A propeller pushes its shaft forward and up through a plain bearing on a boat's stern. This part is fixed to the shaft just below that bearing and passes the push into it.

The bearing's lower face is the datum: a ring 9 mm outside, with a 5 mm hole. The shaft is a plain carbon-fibre rod of 4.76 mm that must not be grooved or drilled. It turns at up to 2800 rpm, and the thrust is about 0.8 N. The part's place on the rod is set by hand at assembly, with a few tenths of play, and must be adjustable later. It gets splashed all the time. There are two shafts, so two a year.

The rod may not be cut, so the sleeve clamps to it with one M2 set screw. That needs a metal thread: the aluminium wall is (8 − 4.9) / 2 = 1.55 mm, almost four turns of 0.4 mm pitch. With 0.8 N to hold, one screw is plenty, and loosening it frees the sleeve.

The bore is 4.9 mm, to slide on by hand. A single screw pushes the rod to one side of that 0.14 mm of play and could tip the running face. At 16 mm long the sleeve can tilt by only 0.14 / 16, or half a degree.

The outside is 8 mm, inside the bearing's 9 mm ring. The face that runs on the bearing is left full, and only the far end has a chamfer. Turning bore and face together keeps them square. The outside is painted against the water. The bore stays bare, and wet aluminium corrodes against carbon fibre and could seize on the rod, so the bore is filled with waterproof grease as the sleeve goes on.

CAD program (build123d, mm):

```python
"""Thrust sleeve. Its face at z = 0 runs on the bearing; z points down the shaft, away from the bearing."""

from build123d import *

X, Y, Z = Vector(1, 0, 0), Vector(0, 1, 0), Vector(0, 0, 1)
CUT = Mode.SUBTRACT
HOLE = 4.9
COUPLER_LENGTH = 16
SET_SCREW_D = 2
LEAD_IN = 0.4
SLEEVE_D = 8  # the sleeve's outside


def at(point, x=X, z=Z):
    """A place: its origin, and where the piece's x and z point."""
    return Location(Plane(origin=point, x_dir=x, z_dir=z))


def facing(point, way):
    """A place whose z points that way."""
    return at(point, Y if abs(way.X) > 0.9 else X - way * way.X, way)


def drum(d, start, way, length, mode=Mode.ADD):
    """A boss or hole from a point along a direction."""
    with Locations(facing(start, way)):
        Cylinder(d / 2, length, align=(Align.CENTER, Align.CENTER, Align.MIN), mode=mode)


def turned(*points, mode=Mode.ADD):
    """A body of revolution about z, from its (radius, z) outline."""
    with BuildSketch(Plane.XZ) as outline:
        Polygon(*points, align=None)
    revolve(outline.sketch, axis=Axis.Z, mode=mode)


def set_screw_hole(d, z):
    drum(SET_SCREW_D, (d / 2, 0, z), -X, d / 2 - 1, CUT)


d = SLEEVE_D
length = COUPLER_LENGTH

r = d / 2
with BuildPart() as part:
    turned((HOLE / 2, 0), (r, 0), (r, length - LEAD_IN), (r - LEAD_IN, length), (HOLE / 2, length))
    set_screw_hole(d, length / 2)

result = part.part
```
